Gear case at the root of a prosthetic finger; 400 a year. Datum: knuckle axis, z up the straight finger, y to the back of the hand.
- Worm wheel on the axis: 13.6 across, 5 wide. Its bearings are a 9.5 mm bush, 2.4 long, on one side and a cap 16 x 1.2 on the other.
- Worm parallel to z at y -9.3. Upper bush: 4 mm seat from z 3.1. Below: M8 x 0.75 nut, seated at z -11.5, then a 10 mm motor. An M2 x 2 grub screw at z -5.6, from the cap's side, locks the nut.
- Coupling link, 1.5 thick, on a 2 mm pin at y 5, z 5.
- Finger plates pass 5.1 mm either side of the middle, from 8 degrees back to 78 forward. The wheel has a notch for a stop 4.4 mm wide, centred on that pin.
- Palm frame: groove 10.06 wide, floor at y 3, sharp top edge at z -11.2; M2.5 screws at z -14.5 and -20.5.
- Holds 6 N m, which is 1 kN along the worm. Visible, dry.

The plates leave 10.2 mm, so the housing is 10 mm wide. That leaves only 1 mm of wall beside the M8 nut, which takes 1 kN. Hence 7075, milled from bar and nickel-plated because it shows.

The wheel goes in from one side into a 14.4 mm pocket, 0.4 mm clear of its teeth. The far wall holds the bush; the cap closes the near side.

A boss is left standing in the pocket round the link's pin. It does two jobs: it carries the pin on both sides of the link, and it is the metal stop for the wheel's notch. A 2 mm slit lets the link swing, and stays open to dust.

The back is a round of 11 mm radius about the axis. Below, a tail 6.9 mm thick runs down to z -24 behind the motor and takes the two frame screws in through threads. The fillet under the round is only 0.5 mm, so that the tail seats flat: it starts at z -10.95, 0.25 mm above the frame's sharp top edge. A 1.6 mm fillet would start at z -11.7, and the edge would cut 0.09 mm into it. 6 N m bends the tail with 76 MPa; the tighter corner may double that, and 7075 yields at about 500.

CAD program (FreeCAD, mm):

```python
"""Knuckle housing."""

import math

import FreeCAD as App
import Part
from FreeCAD import Vector

M2 = 2
M2_5 = 2.5


class Drive:
    """A worm drive. The wheel turns about x, on a square shaft; the worm stands along z at y = -centres, with its motor below it."""

    def __init__(self, face, centres, shoulder, thrust, bush, nut, nut_z):
        self.face = face
        self.centres = centres
        self.shoulder = shoulder  # takes the thrust toward the bush
        self.thrust = thrust  # height of the ball bearing at the shoulder, if it has one
        self.bush = bush  # flange diameter, flange thickness, seat diameter, length
        self.nut = nut  # thread diameter and pitch
        self.nut_z = nut_z  # start of the thread, mouth of the case, end of the bearing

    @property
    def bore(self):
        return self.nut[0] - self.nut[1]

    @property
    def bush_z(self):
        return self.shoulder + self.thrust

    @property
    def bush_seat(self):
        return self.bush_z + self.bush[1]


DIGIT = Drive(face=5, centres=9.3, shoulder=2.5, thrust=0, bush=(5.4, 0.6, 4, 2.7),
              nut=(8, 0.75), nut_z=(-6.8, -11.5, -8.5))
LOCK_Z = -5.6
CASE_W, CASE_FRONT, CAVITY_D = 10, -14.3, 14.4
CAP_D = 16
CAP_T = 1.2
HUB_BUSH_D = 9.5
KNUCKLE_R, KNUCKLE_TOP, KNUCKLE_BROW, KNUCKLE_EDGE = 11, 12, 7.5, 3
RIM_BEVEL, RIM_ARC = 1, (-50, 78)  # the bright bevel on both rims of the knuckle's back, and the angles between which it runs
TAIL_Y, TAIL_END, TAIL_SCREWS = (-3.9, 3), -24, (-14.5, -20.5)
LINK_SLIT = 2
SLIT_FLOOR = ((-15, 3.4), (-11.3, 5.4), (-7, 5.4), (3, 2.4), (12, -0.5))
ANCHOR = (5, 5)
LINK_PIN_D = 2
EYE_R = 2.1


def polar(r, angle):
    return r * math.cos(math.radians(angle)), r * math.sin(math.radians(angle))


def arc(centre, r, start, end):
    """An arc in the YZ plane, from one angle to another."""
    points = [Vector(0, *centre) + Vector(0, *polar(r, angle)) for angle in (start, (start + end) / 2, end)]
    return Part.Arc(*points).toShape()


def outline(points):
    """An open or closed run of lines in the YZ plane."""
    return Part.makePolygon([Vector(0, *p) for p in points])


def turned(profile):
    """The solid of a half section of (radius, z)."""
    points = [Vector(r, 0, z) for r, z in profile]
    face = Part.Face(Part.makePolygon(points + points[:1]))
    return face.revolve(Vector(0, 0, 0), Vector(0, 0, 1), 360)


def rod(at, way, d, length):
    """A cylinder from a point along a direction: a hole or a boss."""
    return Part.makeCylinder(d / 2, length, Vector(*at), Vector(*way))


def tangent(a, r, b, s):
    """Angle at which a line touches two circles, on the right of the way from the first to the second."""
    return math.degrees(math.atan2(b[1] - a[1], b[0] - a[0]) - math.acos((r - s) / math.hypot(b[0] - a[0], b[1] - a[1])))


CAVITY_FLOOR = DIGIT.face / 2 + 0.1


def nut_thread_end(d):
    return d.nut_z[0] + 1.5 * d.nut[1]


def worm_bore(d):
    """Thread for the nut, room for the worm, and the seat of the upper bush, which runs through."""
    bottom = d.nut_z[1]
    bore = turned([(0, bottom), (d.nut[0] / 2, bottom), (d.nut[0] / 2, nut_thread_end(d)), (d.bore / 2, nut_thread_end(d)), (d.bore / 2, d.bush_seat),
                   (d.bush[2] / 2, d.bush_seat), (d.bush[2] / 2, 20), (0, 20)])
    return bore.translated(Vector(0, -d.centres, 0))


def cavity_sketch():
    """The sector's room. It leaves a boss, which stops the sector a degree beyond each end of its travel; in a knuckle the link's anchor pin stands in it."""
    orbit, anchor, boss_r = math.hypot(*ANCHOR), math.degrees(math.atan2(ANCHOR[1], ANCHOR[0])), EYE_R + 0.1
    round_r = 1.55
    # the centres of the roundings, seen from the hinge and from the anchor
    near, far = CAVITY_D / 2 - round_r, boss_r + round_r
    turn = math.degrees(math.acos((orbit**2 + near**2 - far**2) / (2 * orbit * near)))
    swing = math.degrees(math.acos((orbit**2 + far**2 - near**2) / (2 * orbit * far)))
    return Part.Face(Part.Wire([
        arc((0, 0), CAVITY_D / 2, anchor + turn, anchor + 360 - turn),
        arc(polar(near, anchor - turn), round_r, anchor - turn, anchor + swing),
        arc(ANCHOR, boss_r, anchor + 180 + swing, anchor + 180 - swing),
        arc(polar(near, anchor + turn), round_r, anchor - swing, anchor + turn),
    ]))


def digit_case(body):
    """Cuts the seats of a digit drive into a body; the wheel goes in from -x."""
    cavity = cavity_sketch().translated(Vector(CAVITY_FLOOR, 0, 0))
    case = body.cut(cavity.extrude(Vector(-CASE_W, 0, 0)))
    for cut in (rod((-CASE_W / 2, 0, 0), (1, 0, 0), CAP_D, CAP_T),
                rod((0, 0, 0), (1, 0, 0), HUB_BUSH_D, CASE_W),
                worm_bore(DIGIT),
                rod((0, -DIGIT.centres, LOCK_Z), (-1, 0, 0), M2, CASE_W)):
        case = case.cut(cut)
    return case.removeSplitter()


def knuckle_sketch():
    bottom, brow = DIGIT.nut_z[1], (CASE_FRONT + KNUCKLE_BROW, KNUCKLE_TOP - KNUCKLE_BROW)
    lean = tangent((0, 0), KNUCKLE_R, brow, KNUCKLE_BROW)
    round_r = 0.5  # ends above the palm frame's sharp edge, so that the tail seats flat
    heel_y = TAIL_Y[1] + round_r
    heel = (heel_y, -math.sqrt((KNUCKLE_R + round_r)**2 - heel_y**2))
    heel_angle = math.degrees(math.atan2(heel[1], heel[0]))

    lower = outline([(CASE_FRONT, brow[1]), (CASE_FRONT, bottom), (TAIL_Y[0], bottom), (TAIL_Y[0], TAIL_END), (TAIL_Y[1], TAIL_END), (TAIL_Y[1], heel[1])])
    corner = arc(heel, round_r, 180, heel_angle + 180)
    back = arc((0, 0), KNUCKLE_R, heel_angle, lean)
    front = arc(brow, KNUCKLE_BROW, lean, 180)
    top = Part.makeLine(back.Vertexes[-1].Point, front.Vertexes[0].Point)
    return Part.Face(Part.Wire([*lower.Edges, corner, back, top, front]))


RIM_CUT = (KNUCKLE_R + RIM_BEVEL / 2, 1.5 * RIM_BEVEL)  # radius and depth at which the chamfer mill's point runs


def rim_bevel():
    """What the chamfer mill takes off the rim of the knuckle's back on the +x side, with its run-out at each end."""
    path, point, reach = RIM_CUT[0], CASE_W / 2 - RIM_CUT[1], 2 * RIM_BEVEL
    section = [Vector(x, *polar(r, RIM_ARC[0])) for r, x in ((path, point), (path, point + reach), (path - reach, point + reach))]
    bevel = Part.Face(Part.makePolygon(section + section[:1])).revolve(Vector(0, 0, 0), Vector(1, 0, 0), RIM_ARC[1] - RIM_ARC[0])
    return [bevel, *(Part.makeCone(0, reach, reach, Vector(point, *polar(path, end)), Vector(1, 0, 0)) for end in RIM_ARC)]


side = knuckle_sketch().translated(Vector(-CASE_W / 2, 0, 0))
block = Part.makeBox(CASE_W, 40, 50, Vector(-CASE_W / 2, CASE_FRONT, TAIL_END))
front_edges = [e for e in block.Edges if e.CenterOfMass.y < CASE_FRONT + 0.01 and e.Length > CASE_W + 1]
block = block.makeFillet(KNUCKLE_EDGE, front_edges)
body = side.extrude(Vector(CASE_W, 0, 0)).common(block).removeSplitter()
for cut in rim_bevel():
    body = body.cut(cut).cut(cut.mirror(Vector(0, 0, 0), Vector(1, 0, 0))).removeSplitter()

housing = digit_case(body)
slit = Part.Face(outline([*SLIT_FLOOR, (SLIT_FLOOR[-1][0], 15), (SLIT_FLOOR[0][0], 15), SLIT_FLOOR[0]]))
housing = housing.cut(slit.translated(Vector(-LINK_SLIT / 2, 0, 0)).extrude(Vector(LINK_SLIT, 0, 0)))
housing = housing.cut(rod((-CASE_W / 2, *ANCHOR), (1, 0, 0), LINK_PIN_D, CASE_W))
for z in TAIL_SCREWS:
    housing = housing.cut(rod((0, TAIL_Y[0], z), (0, 1, 0), M2_5, TAIL_Y[1] - TAIL_Y[0]))

result = housing.removeSplitter()
Part.show(result)
```
